Close the amplifier box of a tightening spindle, and carry the push button that checks its calibration.

1. The box is 73 × 30 mm on top. Its M3 threads are 3 mm from each end and 11.5 mm to each side of the centre line, 7 mm deep; the screws are M3 × 8.
2. A foam seal between the end pairs of screws is pressed from 1.5 to 1 mm. The lid seats on metal at both ends.
3. The button sits on the centre line, 26 mm from the front end. It has an M7 thread 6 mm long, a 10 mm collar above and a nut 2 mm thick below.
4. Fitters press the button by hand and take the lid off to reach the trimmers.
5. The surroundings are oily, and sleeves and cables brush past the corners.

Build rate: 300 a year.

A flat plate is enough, because the box itself provides the rebate and the seats. At 2 mm thick, it leaves 6 mm of each M3 × 8 screw for the 7 mm threads, so none bottoms. It also leaves 4 mm of the button's thread below, twice what the nut needs.

The outline matches the box at 73 × 30 mm, with 1 mm corner radii so that sleeves don't catch. Four 3.4 mm holes take the screws. One 7.2 mm hole takes the button, whose collar covers the edge.

It is cut by laser from aluminium 5052 sheet in one pass, holes included, then tumbled and painted. Milling it would add clamping and time for no gain, as nothing on it needs depth.

CAD program (build123d, mm):

```python
"""Box lid."""

from build123d import *

def both(x, y):
    return [(x, -y), (x, y)]


LEAD = 0.3  # lead-in at holes, seats and spigots
CLEAR = {2: 2.4, 2.5: 2.7, 3: 3.4, 4: 4.5, 5: 5.5}
BLOCK_HEIGHT = 30
BOX_LENGTH = 73
LID_THICK, LID_SCREW_INSET = 2, 3
LID_SCREWS = both(LID_SCREW_INSET, 11.5) + both(BOX_LENGTH - LID_SCREW_INSET, 11.5)  # M3
BUTTON_AT, BUTTON_HOLE = (26, 0), 7
UP = (Align.CENTER, Align.CENTER, Align.MIN)


def from_front(z, places):
    return [Plane((x, y, z), (1, 0, 0), (0, 0, 1)) for x, y in places]


def hole(mouths, d, depth, lead=LEAD):
    """Holes with a lead-in; each mouth is a plane whose normal points into the metal."""
    with Locations(*mouths):
        Cylinder(d / 2, depth, align=UP, mode=Mode.SUBTRACT)
        if lead:
            Cone(d / 2 + lead, d / 2, lead, align=UP, mode=Mode.SUBTRACT)


def box_outline():
    with BuildSketch() as outline:
        with Locations((BOX_LENGTH / 2, 0)):
            Rectangle(BOX_LENGTH, BLOCK_HEIGHT)
    return outline.sketch


def lid_outline():
    with BuildSketch() as outline:
        add(box_outline())
        fillet(outline.vertices(), 1)
        with Locations(*LID_SCREWS):
            Circle(CLEAR[3] / 2, mode=Mode.SUBTRACT)
    return outline.sketch


with BuildPart() as lid:
    extrude(lid_outline(), LID_THICK)
    hole(from_front(0, [BUTTON_AT]), BUTTON_HOLE + 0.2, LID_THICK, 0)

result = lid.part
```
